One of two plates that form a hinge fork on a ramp's side rail, this piece lies on the rail's outer side and holds the head end of the pivot bolt. With the pivot as datum, the rail's flat side runs from 20 to 55 mm above it, and at the top of this flat the rail ends 20 mm inboard, or 23 mm with its 3 mm end cap. From the 20 mm the rail is cut back at 45 degrees, so that the flat's lower edge starts only 15 mm outboard. The bolt is an M12 with a square neck, 12.5 mm across with 2 mm corner radii and 3.5 mm long, which must not turn while the nut is set. It pulls inboard along the rail with up to 4.1 kN. A rubber foot leaves the side free out to 170 mm, and plate and 6 mm bolt head together must stay within 15 mm of the rail's side. The rail is weldable aluminium, used outdoors; 16,000 plates are needed a year.

The pull acts 20 mm off the rail, so the plate is a triangle: a round eye at the pivot that widens to a foot 115 mm long along the rail, from 23 mm inboard to 92 mm outboard. Its upper edge starts 55 mm above the pivot, where the rail's flat begins, and falls toward the far end.

The eye's radius of 25 mm is almost centred on the bolt. Toward the pull there are 16.5 mm of metal beyond the hole, so tearing out gives 4,100 / (2 x 16.5 x 4) = 31 MPa in 4 mm plate. With the bolt head it stands 10 mm proud, inside the limit.

The hole is 13 mm square with 2 mm corners. It keys the bolt's neck with 0.25 mm of play a side, and the plate is thicker than the neck is long. Plate in 6061-T6 welds to the rail. It is blanked and pierced in a die, then tumbled, and the other corners have 2 mm radii.

The model, in FreeCAD:

```python
"""Outer cheek. The origin is at the pivot; x runs outboard along the rail and y points down, so the rail lies at negative y."""

import FreeCAD as App
import Part
from FreeCAD import Vector

RAIL_T = 30
RAIL_D = 50
NOSE_R = RAIL_T / 2
PIVOT_Y = 70
STOP = 23
PIVOT_HOLE = 12.5
CHEEK_T, CHEEK_R, CHEEK_L, CHEEK_APEX, CHEEK_TOE, CHEEK_CORNER = 4, 25, 92, 112, 10, 2
NECK_R = 2
NECK_HOLE = 13
square = True


def upright_edges(shape):
    return [e for e in shape.Edges if abs(e.tangentAt(e.FirstParameter).z) > 0.99]


back = RAIL_D - PIVOT_Y
points = [
    Vector(-STOP, NOSE_R - PIVOT_Y, 0),
    Vector(CHEEK_TOE - STOP, NOSE_R - PIVOT_Y, 0),
    Vector(CHEEK_L, back - CHEEK_TOE, 0),
    Vector(CHEEK_L, back, 0),
    Vector(-STOP, CHEEK_APEX - PIVOT_Y, 0),
]
plate = Part.Face(Part.makePolygon(points + points[:1])).extrude(Vector(0, 0, CHEEK_T))
corners = sorted(upright_edges(plate), key=lambda e: e.CenterOfMass.y)
plate = plate.makeFillet(CHEEK_CORNER, corners[:-1])
apex = max(upright_edges(plate), key=lambda e: e.CenterOfMass.y)
plate = plate.makeFillet(CHEEK_R, [apex])

if square:
    hole = Part.makeBox(NECK_HOLE, NECK_HOLE, CHEEK_T, Vector(-NECK_HOLE / 2, -NECK_HOLE / 2, 0))
    hole = hole.makeFillet(NECK_R, upright_edges(hole))
else:
    hole = Part.makeCylinder(PIVOT_HOLE / 2, CHEEK_T)

result = plate.cut(hole)
Part.show(result)
```
